A cover's hinge shaft and its gear run inside a short moulded barrel that is open at its outer end, where dirt could get in and the shaft lacks support. Measured inward from the mouth along the shaft's axis, the 3 mm shaft ends at 0.9 mm, an 11 mm gear fills 6.1 to 10.1 mm, and the inner bearing is centred at 12.9 mm. The shaft has a flat along its whole length, 1 mm from its axis. The barrel's bore has a radius of 5.85 mm over the axis and runs down straight-sided, open below; outside, the radius is 7.1 mm and a deck lies 6 mm below the axis. The teeth load the shaft with 30 N, turning slowly through 138 degrees. Each machine has two such barrels, one of them without a gear, so 16,000 caps a year.

The cap has to close the mouth and be the shaft's outer bearing. Glass-filled nylon does both in one moulding, with no separate bush.

A plate 1.3 mm thick follows the barrel's outline and stops 0.7 mm above the deck, which leaves room for a gate mark. It also leaves the mouth open at its foot: a slot 0.7 mm high and about 12 mm wide, where dirt would get in. So a bead of neutral-cure silicone sealant, laid along the whole foot of the plate when the cap is fitted, fills the gap down to the deck. The bead has to be cut before the barrel can be lifted off the deck. Behind the plate a spigot 1 mm deep, of 5.75 mm radius, centres the cap in the bore; its straight sides stop it turning. Glue on the barrel's end face holds the cap in.

A 5.8 mm boss reaches in to 0.3 mm from the gear, so it also keeps the gear in place. Its blind 3.2 mm bore holds nearly 5 mm of shaft. The gear sits midway between the two bearings, so the cap takes half the load: 15 N over 3 × 4.9 mm is 1 MPa, little for a slow nylon bearing. Partway through the opening the shaft's flat faces the load, and only the round beside it bears, 0.8 mm wide in all: 4 MPa, which a nylon bearing this slow still stands.

The part in FreeCAD (millimetres):

```python
"""Barrel cap. Z = 0 is the barrel's mouth, on the shaft's axis; +Z points out of the barrel and +Y up from the deck."""

import math

import FreeCAD as App
import Part
from FreeCAD import Vector

RIM = 6
BARREL_R = 7.3
SHAFT_D = 3
PLAY = 0.2
GATE_ROOM = 0.7


def lug(r, foot, height):
    """A plate with the profile of a bearing lug, round over its axis and drafted down to its foot."""
    half_foot = r + 0.03 * (r - foot)
    outline = Part.makePolygon([
        Vector(-half_foot, foot, 0),
        Vector(half_foot, foot, 0),
        Vector(r, r, 0),
        Vector(-r, r, 0),
        Vector(-half_foot, foot, 0),
    ])
    plate = Part.Face(outline).extrude(Vector(0, 0, height))
    corners = [
        e for e in plate.Edges
        if e.CenterOfMass.y > r - 0.01 and abs(e.CenterOfMass.x) > r - 0.01
    ]
    return plate.makeFillet(r - 0.05, corners)


cap = lug(BARREL_R - 0.2, GATE_ROOM - RIM, 1.3)  # a bead of sealant fills the gap under its foot
cap = cap.fuse(lug(5.75, -RIM + 1.5, -1))

boss_tip = 5.8 / 2 - 5.8 * math.tan(math.radians(1))
boss = Part.makeCone(5.8 / 2, boss_tip, 5.8, Vector(0, 0, 0), Vector(0, 0, -1))
cap = cap.fuse(boss)

bore = Part.makeCylinder((SHAFT_D + PLAY) / 2, 5.8 - 0.6, Vector(0, 0, -5.8))
cap = cap.cut(bore)

result = cap.removeSplitter()
Part.show(result)
```
